A servo arm on a cave rover needs a shoulder mount, one a year; from the shoulder axis, x forward, y left, z up, the 3 mm front wall's face is at x −45 with M3 screws at y −5 and 14, z 10 and −26, and a post, from y −32.5 to −12.5, has its face at x −37.5 with an M4 nut slot at y −22.5. The shoulder servo's cross horn, 2 mm thick with 19 mm arms and an M3 middle screw, starts at y 22.6 and must be held still; on the other side a removable bearing plate with its inner face at y −30 needs two M3 threads at x −31.5, z −5.5 and 9.5, and has a slot 4.4 mm wide for a peg midway between these. Between them the arm swings from −55° to 65°, sweeping back toward the wall as far as 39.3 mm from y 18.5 down to y 5, 32 mm down to y −22 and 24 mm beyond, and a stall gives 2 N m.

The arm has to go in sideways over its horn, so only one cheek belongs to the base and the other side stays open for the bearing plate. PETG, printed on its back, makes foot and cheek in one piece.

The foot is 4 mm thick and steps round the post. Four M3 screws go through the wall, and two M4 screws into the post keep the thin sheet from carrying the arm alone. Its front stands at x −41, 1.7 mm clear of the arm's tail; over the post it stands at x −33.5, 1.5 mm clear of the 32 mm sweep.

The cheek is 5 mm thick: a disc of 22.5 mm radius that widens to 53 mm at the wall. It joins the foot over a patch about 33 mm high and 7.5 mm wide. A 2 N m stall twists this patch with 2,000 / (0.29 x 33 x 7.5²) = 3.7 MPa, which PETG stands even across its layers. A 2 mm deep cross pocket holds the horn.

On the far side a ledge 5.3 mm thick takes two M3 inserts, with a 4 mm peg between them to line up the bearing plate. Eight low ribs stand on the cheek's outer face. The top one ends at x −14, at the cheek's sloping edge; if it ran back to x −21 like the others, up to 7 mm of it would hang free.

The model, in build123d:

```python
"""Arm base. The shoulder's fork, on the front wall and the post: the round cheek, with a comb of ribs on its face, holds the horn, and a ledge takes the bearing plate."""

from build123d import *

RAIL = 20  # slotted profile 20 x 20, slot 5
SLOT = 5
HALF_W = 124
RAIL_X = HALF_W - RAIL / 2
FIT = 0.2
LEAD_IN = 0.5
PANEL = 3
PANEL_IN = (RAIL - SLOT) / 2 + PANEL  # from the frame's outside to a panel's inner face
CASE_UP = 10
CASE_DOWN = 30
COLLAR_H = 1.6
SPLINE_D = 5.9
SPLINE_H = 3.8
SPLINE_TOP = CASE_UP + COLLAR_H + SPLINE_H
HORN_TOP = SPLINE_TOP + 1.2
HORN_T = 2
HORN_REACH = 19
HORN_WEB = 1.5  # of the cheek, under the horn screw's head
ARM_X = -91.5
SHOULDER_OUT = 45
SERVO_Y = 8  # the shoulder servo's ears
PLATE = 5
GAP = 0.5
NEAR_Y = SERVO_Y + HORN_TOP - HORN_T  # inner face of the horn's plate
IDLER_Y = SERVO_Y - CASE_DOWN - GAP - PLATE  # outer face of the idler's wall
FAR_Y = IDLER_Y - GAP  # just clear of the idler's wall
BASE_FAR_Y = FAR_Y - HORN_T  # inner face of the bearing plate
LEDGE_X, LEDGE_Z, LEDGE_EDGE, LEDGE_T = -31.5, (-5.5, 9.5), 4.5, 5.3  # the bearing plate's screws, and the ledge that it is screwed to
PEG = (4, 3)  # clocks the bearing plate
CHEEK_R = 22.5
CHEEK_LOW = -56
CHEEK_NECK = -3
BASE_T = 4
BASE_Z = (-36, 14)
COMB_X, COMB_Z, COMB_PITCH, COMB_TEETH = -9, -22, 5.3, 8
INSERT_D = 4  # hole of an M3 heat-set insert
X, Y, Z = Vector(1, 0, 0), Vector(0, 1, 0), Vector(0, 0, 1)
UP, DOWN = (Align.CENTER, Align.CENTER, Align.MIN), (Align.CENTER, Align.CENTER, Align.MAX)


def at(point, z=Z, x=None):
    """A place whose z points the given way."""
    return Location(Plane(origin=point, z_dir=z, x_dir=x or (Y if abs(z.X) > 0.9 else X)))


def side(y):
    """The plane of a side view; extrusions run from it toward -y."""
    return Plane.XZ.offset(-y)


def block(xs, ys, zs, mode=Mode.ADD):
    with Locations((sum(xs) / 2, sum(ys) / 2, sum(zs) / 2)):
        Box(*(abs(b - a) for a, b in (xs, ys, zs)), mode=mode)


def holes(places, d, depth, start=0):
    """Holes along the shanks of the screws at these places, from start to depth under their heads."""
    with Locations(*[place * Pos(0, 0, -start) for place in places]):
        Cylinder(d / 2, depth - start, align=DOWN, mode=Mode.SUBTRACT)


def mouth(place, d):
    """The lead-in of a round pocket that opens toward the place's z."""
    with Locations(place):
        Cone(d / 2 - 0.1, d / 2 + LEAD_IN, LEAD_IN + 0.1, align=DOWN, mode=Mode.SUBTRACT)


PITCH_SEAT = at((0, SERVO_Y, 0), Y, X)
HORN_SCREW = Pos(0, 0, HORN_TOP + HORN_WEB)
POST_X, POST_Y = PANEL_IN - PANEL - SHOULDER_OUT, -RAIL_X - ARM_X  # the right front post's slot, seen from the shoulder
BASE_HOLES = [at((BASE_T - SHOULDER_OUT, y, z), X) for y in (-5, 14) for z in (10, -26)]
POST_HOLES = [at((POST_X + BASE_T, POST_Y, z), X, Z) for z in (-17, -30)]
LEDGE_HOLES = [at((LEDGE_X, BASE_FAR_Y, z), -Y) for z in LEDGE_Z]
LEDGE_PEG = at((LEDGE_X, BASE_FAR_Y, sum(LEDGE_Z) / 2), -Y)


def cross_outline(play=0):
    """The four-armed horn of a standard servo."""
    root, tip = 3.3 + play, 2.1 + play
    with BuildSketch() as cross:
        Circle(SPLINE_D / 2 + 1.7 + play)
        with PolarLocations(0, 4):
            Polygon((0, -root), (HORN_REACH - 2.1, -tip), (HORN_REACH - 2.1, tip), (0, root), align=None)
        with PolarLocations(HORN_REACH - 2.1, 4):
            Circle(tip)
    return cross.sketch


def horn_seat(seat):
    """In a plate: the cross horn's pocket and the sunk middle screw."""
    extrude(seat * Pos(0, 0, HORN_TOP - HORN_T) * cross_outline(FIT / 2), amount=HORN_T, dir=Plane(seat).z_dir, mode=Mode.SUBTRACT)
    mouth(seat * at((0, 0, HORN_TOP - HORN_T), -Z), SPLINE_D + 4.5)
    middle_screw(seat, PLATE)


def middle_screw(seat, thick):
    holes([seat * HORN_SCREW], 3.3, HORN_WEB + HORN_T)
    holes([seat * HORN_SCREW], 6.4, 0, -thick)


def peg(place):
    with Locations(place):
        Cylinder(PEG[0] / 2, PEG[1] - LEAD_IN, align=UP)
    with Locations(place * Pos(0, 0, PEG[1])):
        Cone(PEG[0] / 2, PEG[0] / 2 - LEAD_IN, LEAD_IN, align=DOWN)


wall, post_side, near = -SHOULDER_OUT, POST_Y + RAIL / 2 + GAP, NEAR_Y + PLATE
with BuildPart() as base:
    with BuildSketch(Plane.XY.offset(BASE_Z[0])):
        Polygon((wall, NEAR_Y), (wall, post_side), (POST_X, post_side), (POST_X, BASE_FAR_Y), (POST_X + BASE_T, BASE_FAR_Y), (POST_X + BASE_T, post_side + 3),
                (wall + BASE_T, post_side + 3), (wall + BASE_T, NEAR_Y - 3.5), (wall + BASE_T + 3.5, NEAR_Y), align=None)
    extrude(amount=BASE_Z[1] - BASE_Z[0], dir=Z)
    block((POST_X, LEDGE_X + LEDGE_EDGE), (BASE_FAR_Y, BASE_FAR_Y + LEDGE_T), (LEDGE_Z[0] - LEDGE_EDGE, BASE_Z[1]))
    peg(LEDGE_PEG)
    with BuildSketch(side(near)):
        with BuildLine():
            disc = CenterArc((0, 0), CHEEK_R, -58, 185)
            neck = TangentArc(disc @ 1, (wall, CHEEK_NECK), tangent=(-0.8, -0.6))
            Polyline(neck @ 1, (wall, CHEEK_LOW), disc @ 0)
        make_face()
    extrude(amount=PLATE, dir=-Y)
    high = COMB_PITCH * (COMB_TEETH - 1) + 2.5
    with BuildSketch(side(near)):
        with Locations((COMB_X, COMB_Z)):
            Rectangle(2, high, align=(Align.MAX, Align.MIN))
        with Locations(*[(COMB_X, COMB_Z + k * COMB_PITCH) for k in range(COMB_TEETH - 1)]):
            Rectangle(12, 2.5, align=(Align.MAX, Align.MIN))
        with Locations((COMB_X, COMB_Z + COMB_PITCH * (COMB_TEETH - 1))):
            Rectangle(5, 2.5, align=(Align.MAX, Align.MIN))  # the top rib ends at the cheek's sloping edge
    extrude(amount=-2)
    horn_seat(PITCH_SEAT)
    holes(LEDGE_HOLES, INSERT_D, LEDGE_T)
    holes(BASE_HOLES, 3.4, BASE_T)
    holes(POST_HOLES, 4.5, BASE_T)

result = base.part
```
